Unused ports on the outside of a fibre patch panel have to stay closed against dust until a plug goes in, and the closure is then pulled off by hand; 96,000 are needed a year, for a dry indoor cabinet. The port is 7.5 x 9.1 mm with a 0.25 mm lead-in, and a key slot 2.1 mm wide runs 7.8 mm deep from the mouth through the middle of one long side wall, which is about 0.8 mm thick. Neighbouring ports lie 12.7 mm away along the long way and 12 mm across, and latch fingers inside begin 4.7 mm below the mouth, in the middle of the two short sides.

A soft plug can grip a hard port without close tolerances, so the cap is injection moulded in LDPE.

The spigot is 7.3 x 8.9 mm, loose in the port, and 3 mm deep, so it stays clear of the latch fingers. Eight ribs on it measure 0.12 mm more than the port both ways and do the gripping. They taper at their ends to start easily. The spigot is hollow with walls of about 0.9 mm, which bend inward as the ribs enter. The grip is still to be tested.

The open key slot would let dust past the spigot. A key 1.9 mm wide and 7.6 mm long fills it, and also sets which way round the cap goes.

The head is 9.1 x 12.3 mm and 2.2 mm thick. It leaves 0.4 mm to the next cap in the pair and 2.9 mm to the caps on either side, which is too little for fingertips to pinch the head and pull the cap off among its neighbours. So a pull tab stands on the middle of its top, 7 mm wide along the head's short way, 1.4 mm thick and 8 mm long. Between the two tabs of a pair, 12.7 - 1.4 = 11.3 mm is left for a fingertip. The hollow opens at the spigot's end and the tab points the other way, so a two-part mould makes the cap.

The part in CadQuery (millimetres):

```python
"""Dust cap."""

import cadquery as cq

draft = 0.5
port_w = 7.5
port_l = 9.1
lead_in = (0.25, 0.5)
key_w, key_depth = 2.1, 7.8
cap_w, cap_l, cap_t, cap_r, cap_edge_r = 9.1, 12.3, 2.2, 0.4, 0.3
cap_depth, cap_wall, cap_crown, cap_key_t, cap_play = 3, 1.0, 1.4, 1.1, 0.2
cap_grip, cap_rib_d, cap_rib_pitch, cap_rib_taper = 0.12, 1.0, 4, 1.0  # ribs that are this much wider than the port
pull_w, pull_t, pull_l, pull_r = 7, 1.4, 8, 0.5  # the pull tab

rib_l = cap_depth - lead_in[0] - cap_rib_taper
cap = (
    cq.Workplane("XY")
    .box(cap_w, cap_l, cap_t, centered=(True, True, False))
    .edges("|Z")
    .fillet(cap_r)
    .faces(">Z")
    .edges()
    .fillet(cap_edge_r)
)

# hollow spigot, whose walls give as its eight ribs enter the port
spigot = (
    cq.Workplane("XY", origin=(0, 0, -cap_depth))
    .box(port_w - cap_play, port_l - cap_play, cap_depth, centered=(True, True, False))
    .edges("|Z")
    .fillet(cap_r)
    .faces("<Z")
    .edges()
    .chamfer(lead_in[0])
)
cap = cap.union(spigot)

# each tapers into the spigot
rib = (
    cq.Workplane("XZ")
    .polyline([
        (0, 0),
        (cap_rib_d / 2, 0),
        (cap_rib_d / 2, -rib_l),
        (cap_rib_d / 4, -rib_l - cap_rib_taper),
        (0, -rib_l - cap_rib_taper),
    ])
    .close()
    .revolve(360, (0, 0, 0), (0, 1, 0))
    .val()
)
for across, along in ((port_w + cap_grip - cap_rib_d, cap_rib_pitch), (cap_rib_pitch, port_l + cap_grip - cap_rib_d)):
    ribs = cq.Workplane("XY").rarray(across, along, 2, 2).eachpoint(lambda loc: rib.moved(loc))
    cap = cap.union(ribs)

hollow = (
    cq.Workplane("XY", origin=(0, 0, -cap_depth))
    .placeSketch(cq.Sketch().rect(port_w - 2 * cap_wall, port_l - 2 * cap_wall).vertices().fillet(cap_r))
    .extrude(cap_depth + cap_t - cap_crown, taper=draft)
)
cap = cap.cut(hollow)

# a key closes the port's slot
key = (
    cq.Workplane("XY")
    .center(port_w / 2, 0)
    .rect(cap_key_t, key_w - cap_play)
    .extrude(key_depth - cap_play, taper=draft)
    .rotate((0, 0, 0), (1, 0, 0), 180)
)
cap = cap.union(key)

# a tab for the fingers, as the heads stand too close to be pinched
tab = (
    cq.Workplane("XY", origin=(0, 0, cap_t))
    .placeSketch(cq.Sketch().rect(pull_w, pull_t).vertices().fillet(pull_r))
    .extrude(pull_l, taper=draft)
)
cap = cap.union(tab)

result = cap
```
